Two posts on a robot's grey-iron base end the swing of a stop lever, one on each side. Each stands in a Ø30 mm hole, 36 mm deep, whose mouth has a 1.5 mm chamfer. Measured from the flat seat round that hole, the lever runs between 29 and 49 mm up. Its pivot lies 65 mm away along the base and 62 mm across, and its flank is 18 mm from its own centre line where it meets the post. The lever must stop 24 to 26° from the middle, and then presses sideways with about 22 kN. The yearly need is 600.

A side load of 22 kN, 35 mm above the seat, calls for a strong steel in a short shape. The post is turned from 42CrMo4, quenched and tempered, and its spigot is ground.

The head is Ø22, which stops the lever at 24.7°. It ends 43 mm up, so it overlaps the lever by 14 mm. The post thickens 7 mm below the lever: a cone grows from Ø31 to Ø36 at the seat. Bending is then about equal at both steps, 22 kN × 13 mm / 1,045 mm³ = 274 MPa in the head and 22 kN × 35 mm / 2,650 mm³ = 290 MPa in the spigot. Both steps have a 1.5 mm radius, and the hole's chamfer makes room for the lower one.

The spigot is 35 mm long and 0.04 mm larger than its hole. It is pressed in, and needs no screw.

The model, in CadQuery:

```python
"""Stop post."""

import math
import cadquery as cq

SHOULDER_FILLET = 1.5  # at both steps: the foot of the head and the top of the spigot

STOP_HEIGHT = 43
POST_SPIGOT, POST_PRESS = (30, 35), 0.04  # the hole's diameter and the spigot's length; then how much larger than its hole the spigot is, as tight as grey iron bears

spigot = (POST_SPIGOT[0] + POST_PRESS) / 2
slant = math.hypot(15.5 - 18, 22 - 3)

# A half section (radius, height), revolved about Z
result = (
    cq.Workplane("XZ")
    .moveTo(0, -POST_SPIGOT[1])
    .lineTo(spigot - 1, -POST_SPIGOT[1])
    .lineTo(spigot, -POST_SPIGOT[1] + 1)
    .lineTo(spigot, -SHOULDER_FILLET)
    .tangentArcPoint((SHOULDER_FILLET, SHOULDER_FILLET))
    .lineTo(18, 0)
    .lineTo(18, 3)
    .lineTo(15.5 + (18 - 15.5) / slant, 22 - (22 - 3) / slant)
    .lineTo(15.5 - 1, 22)
    .lineTo(11 + SHOULDER_FILLET, 22)
    .tangentArcPoint((-SHOULDER_FILLET, SHOULDER_FILLET))
    .lineTo(11, STOP_HEIGHT - 1.5)
    .lineTo(11 - 1.5, STOP_HEIGHT)
    .lineTo(0, STOP_HEIGHT)
    .close()
    .revolve(360, (0, 0, 0), (0, 1, 0))
)
```
